A camera gimbal's pan arm consists of two parallel side plates with a motor at each end. This part lies between them and carries a motor beyond their ends, and the same part serves both ends.

Datum: the motor's axis and its mounting face.
- Motor: 69 mm in diameter, four M3 threads on a 44 mm circle. Leads up to 3 mm thick come out of a 9 mm bore on the axis and must turn aside. At one end the motor's own lead, 2.4 mm thick, comes out 9 mm off the axis. The space behind the part is free.
- Side plates: inner faces at x = ±25. They end flush with the mounting face. Each has M3 screws at y = ±23, on a line 4 mm from the mounting face.
- Load: 1.5 N m of motor torque. At the worse end, about 3.3 kg hangs 170 mm in front of the motor, with jolts of 3 g.
- Outdoor use, low mass. Production: 80 a year.

The side plates fix the width at 50 mm, and their screw line suits the middle of an 8 mm plate. I therefore cut the outline, 50 × 56 mm, from 8 mm 6061-T6 by laser, and make the holes and edge threads in a jig. No face needs milling.

The hanging load makes 3.3 × 9.81 × 0.17 = 5.5 N m, or 17 N m in a jolt. Screws 46 mm apart on two sides share it at about 180 N each. M3 threads, 8 mm deep into the edges, carry that easily, with 2.5 mm of plate above and below them.

A 32 mm opening lets the leads begin their turn within the plate's thickness, and it removes metal where little is needed. A 3 mm lead, bent to a radius of 10 mm, reaches 11.5 mm from the mounting face, so it leaves behind the plate and needs 3.5 mm of room there. The opening leaves 9 mm of plate at each side and about 4 mm to the motor's screw holes.

The model, in CadQuery:

```python
"""Pan block. Lies between the pan arm's side plates and carries a motor beyond their ends; there is one at each end of the arm."""

import math
import cadquery as cq

PITCH = {3: 0.5, 4: 0.7, 5: 0.8, 6: 1, 6.35: 1.27}
CLEAR = {3: 3.4, 4: 4.5, 5: 5.5, 6.35: 6.6}
TAP_DEPTH = 8
GIMBAL_MOTOR = dict(d=69, h=28, stator=62, stack=10, base=6.5, shaft=20, bore=9, bearing=(32, 7), seat=0, slots=24, mount=(3, 44), drive=(3, 44))  # on two 6804
MOTOR_PORT = 32
PAN_W = 50
PAN_BLOCK_L = 56
PAN_BLOCK_T = 8
PAN_SCREWS = 23


def polar(r, degrees):
    return r * math.cos(math.radians(degrees)), r * math.sin(math.radians(degrees))


def bolt_circle(d):
    return [polar(d / 2, a) for a in (45, 135, 225, 315)]


def bore(at, way, d, depth):
    """The body of a plain hole that starts at a point and runs that way."""
    return cq.Workplane(cq.Plane(origin=at, normal=way)).circle(d / 2).extrude(depth)


def tapped(at, way, m, depth=TAP_DEPTH):
    """A blind thread, with its core hole three pitches deeper."""
    return bore(at, way, m, depth).union(bore(at, way, m - PITCH[m], depth + 3 * PITCH[m]))


block = (
    cq.Workplane("XY")
    .box(PAN_W, PAN_BLOCK_L, PAN_BLOCK_T, centered=(True, True, False))
    .edges("|Z")
    .fillet(2)
    .faces(">Z")
    .workplane(origin=(0, 0, 0))
    .hole(MOTOR_PORT)
    .pushPoints(bolt_circle(GIMBAL_MOTOR["mount"][1]))
    .hole(CLEAR[3])
)
for s in (-1, 1):
    for y in (-PAN_SCREWS, PAN_SCREWS):
        block = block.cut(tapped((s * PAN_W / 2, y, PAN_BLOCK_T / 2), (-s, 0, 0), 3))

result = block
```
